Each large joint of a robot arm measures its output angle at the back of the drive. A slender link brings that angle from the output hub at the front, through the hollow motor shaft, to a small magnet carrier. Depths are from the hub's front face.

- Hub: 3.03 mm bore, 19 mm deep; the link is held in it and must not stand out in front.
- Seal: lip seal for a 3 mm shaft, at 34 to 36 mm, fixed in the motor shaft. It runs in grease and is pushed over the link's rear end during assembly.
- Motor shaft: 3.4 mm bore from 36 to 90 mm, turning at 2,000 rpm. It must not touch the link.
- Magnet carrier: 3.03 mm socket, 2 mm deep, with a 0.2 mm chamfer at its mouth; the magnet's face lies at its bottom, at 95.4 mm.
- Load: the seal's drag only.
- Three an arm, 120 a year.

The seal asks for a 3 mm shaft and the hollow motor shaft leaves 3.4 mm, so a plain 3 mm rod fits with 0.2 mm all round. It only has to be straight and smooth. I saw it from bright stainless 303 rod, which needs no coating under the seal.

The rod is 95 mm long. It starts 0.25 mm below the hub's front face and ends about 0.2 mm short of the magnet, so it pushes on neither.

The seal's lip runs on it at 2,000 rpm, or 0.3 m/s. The surface is therefore ground to h6 and Ra 0.4. The same grinding gives an even bond line in the hub's 3.03 mm bore. In the magnet carrier's it does so over 0.6 mm only, because 1.8 mm of the rod enters, the last 1 mm of that is tapered and the socket's chamfer takes 0.2 mm. Those 5.7 mm² are enough for a carrier that bears only its own weight and the magnet's.

The rear end tapers to 2.4 mm over its last millimetre. During assembly the seal comes over this end, and the taper opens the lip instead of folding it back.

CAD program (OpenSCAD, mm):

```openscad
// Long encoder rod. z = 0 is its tapered rear end, 95.25 mm behind the hub's front face, and z points to the hub.

$fn = 96;

// ground to h6 and Ra 0.4, with a taper that opens the seal's lip
rod_d = 3;
rod_lead_in_long = 1;
rod_lead_in_deep = 0.3;
rod_length = 95;

rod_profile = [
    [rod_d / 2 - rod_lead_in_deep, 0],
    [rod_d / 2, rod_lead_in_long],
    [rod_d / 2, rod_length]
];

module rod() {
    rotate_extrude()
        polygon(concat([[0, 0]], rod_profile, [[0, rod_length]]));
}

rod();
```
